The hard cuff on the outer side of a walking aid's lower shank needs padding, for 40 aids a year. Its inner face is a cone of 42 mm radius at height 0, widening upward at 4 degrees, and the leg inside, which tapers alike, has a radius of up to 39 at that same height. Measured from the outer side, with the front negative, the cuff spans −70 to 62 degrees and heights of −90 to 99; both its rear corners and the upper front one are cut back. Strap rivets stand 0.8 mm proud inside it. Two straps 25 mm wide, at heights 16 and −32, run in 1 mm rebates under its rear edge and out through slots at 42 to 50 degrees, and must slide there when they are tightened. When the aid's length is set, the cuff tilts by up to 0.8 degrees against the leg, and at the peak it presses with about 300 N.

Room is short here: between a 42 mm cuff and a 39 mm leg there are 3 mm. Faced foam 3 mm thick fills them. It also covers the 0.8 mm rivet caps, and takes up the cuff's tilt, which over half its length is 95 × tan 0.8 = 1.3 mm.

The outline follows the cuff's, cut-back corners included, but stands out beyond it: 3 mm at the top and bottom, about 3 at the rear and 1.5 in front. The skin therefore meets foam and not the rim of the shell. Corner radii are 8 to 80 mm, so no point can peel up.

The pad is cut from sheet and shaped warm over a leg form before it is bonded in. Flat foam forced into a cone this narrow would pull at its bond along the edges. Two strips 30 mm wide, centred at heights 16 and −32, stay free of adhesive from 40 degrees to the rear edge, since the straps slide there between pad and cuff.

The part in build123d (millimetres):

```python
"""Outer ankle pad."""

import math
from typing import NamedTuple
from build123d import *

def polar(radius, angle, z=0):
    return radius * math.cos(math.radians(angle)), radius * math.sin(math.radians(angle)), z


class Leg(NamedTuple):
    radius: float  # of the shell's inner face at height 0
    taper: float  # half angle


ANKLE_LEG = Leg(42, 4)
THIN_LINER_T = 3
OUTER_ANKLE_PAD = [(-72, -93, 8), (44, -93, 12), (66, -57, 12), (66, 46, 30), (40, 102, 15), (-48, 102, 12), (-63, 67, 80), (-72, 33, 60)]


def rounded_outline(corners):
    """A polygon of (x, y, corner radius)."""
    with BuildSketch() as outline:
        with BuildLine():
            Polyline([corner[:2] for corner in corners], close=True)
        make_face()
        for x, y, radius in corners:
            if radius:
                fillet(outline.vertices().sort_by_distance((x, y, 0))[0], radius)
    return outline.sketch


def leg_radius(leg, height):
    return leg.radius + height * math.tan(math.radians(leg.taper))


def leg_normal(leg, angle):
    return Vector(polar(math.cos(math.radians(leg.taper)), angle, -math.sin(math.radians(leg.taper))))


def leg_point(leg, angle, height, lift=0):
    return Vector(polar(leg_radius(leg, height), angle, height)) + leg_normal(leg, angle) * lift


def band(leg, low, high, bottom, top, start, end):
    """A strip round the cone between two lifts, two heights and two angles."""
    with BuildPart() as strip:
        section = Face(Wire.make_polygon([leg_point(leg, min(start, end), h, lift) for h, lift in ((bottom, low), (bottom, high), (top, high), (top, low))]))
        revolve(section, Axis.Z, abs(end - start))
    return strip.part


def wrapped(leg, low, high, corners):
    """An outline wrapped on the cone and thickened between two lifts, its edges square to the surface."""
    angles, heights = [c[0] for c in corners], [c[1] for c in corners]
    per_degree = math.radians(leg_radius(leg, (min(heights) + max(heights)) / 2))
    rim = []
    for edge in rounded_outline([(a * per_degree, h, r) for a, h, r in corners]).edges():
        steps = 6 + int(edge.length / 6)
        points = edge.positions([k / steps for k in range(steps + 1)])
        rails = [Edge.make_spline([leg_point(leg, p.X / per_degree, p.Y, lift) for p in points], parameters=list(range(steps + 1))) for lift in (low - 1, high + 1)]
        rim.append(Face.make_surface_from_curves(*rails))
    blank = band(leg, low, high, min(heights) - 2, max(heights) + 2, min(angles) - 1, max(angles) + 1)
    return min(blank.solid().split(Shell(rim), Keep.ALL), key=lambda piece: piece.bounding_box().size.Z)


with BuildPart() as pad:
    add(wrapped(ANKLE_LEG, -THIN_LINER_T, 0, OUTER_ANKLE_PAD))

result = pad.part
```
